This piece is the standing friction face of a holding brake, built 30,000 times a year.

Datum: the plane where the friction disc touches it, and the shaft's axis. The disc rubs between 34 and 40.4 diameter, pressed on by springs with 136 N, and can drag with 0.9 N m on this face. Three spacers of 4.5 diameter stand on the same plane at radius 22.8, at 90, 210 and 330 degrees; M2.5 screws come through from the other side and clamp the piece onto them. A turning hub of 19.5 diameter passes through the middle. The housing round it has a bore of 51.6. On the side away from the disc, an earth screw's head leaves 3.4 mm.

The brake's gap is only 0.12 mm, so the face must stay flat under load. It must not rust onto the disc while parked.

What counts is flatness, so I take a solid disc blanked from DC01, drilled in a jig, ground on both faces and zinc plated against rusting to the disc.

The outside is 50.8 mm, 0.4 mm a side inside the housing. The 21 mm bore clears the hub by 0.75 mm. The screw holes are 2.7 mm, close on M2.5, so that the plate sits centred.

At 2.8 mm thick it leaves 0.6 mm to the earth screw. I take it roughly as a straight beam between two screws, 39.5 mm long and 14.9 mm wide, with a third of the spring force spread along it. That sags by about 0.006 mm, a twentieth of the gap.

The disc and the spacers touch the same ground plane, so no step has to be held to a tolerance. The drag of 0.9 N m is only 13 N at each screw.

The part in build123d (millimetres):

```python
"""Fixed plate."""

import math
from build123d import *

PLATE_T, PLATE_D, PLATE_BORE = 2.8, 50.8, 21
SPACER_BORE = 2.7
BRAKE_SCREW_R = 22.8
PLATE_SCREW_ANGLES = (90, 210, 330)


def polar(radius, angle):
    return radius * math.cos(math.radians(angle)), radius * math.sin(math.radians(angle))


def ring_of(radius, angles):
    return [polar(radius, angle) for angle in angles]


with BuildPart() as plate:
    with BuildSketch():
        Circle(PLATE_D / 2)
        Circle(PLATE_BORE / 2, mode=Mode.SUBTRACT)
        with Locations(*ring_of(BRAKE_SCREW_R, PLATE_SCREW_ANGLES)):
            Circle(SPACER_BORE / 2, mode=Mode.SUBTRACT)
    extrude(amount=PLATE_T)

result = plate.part
```
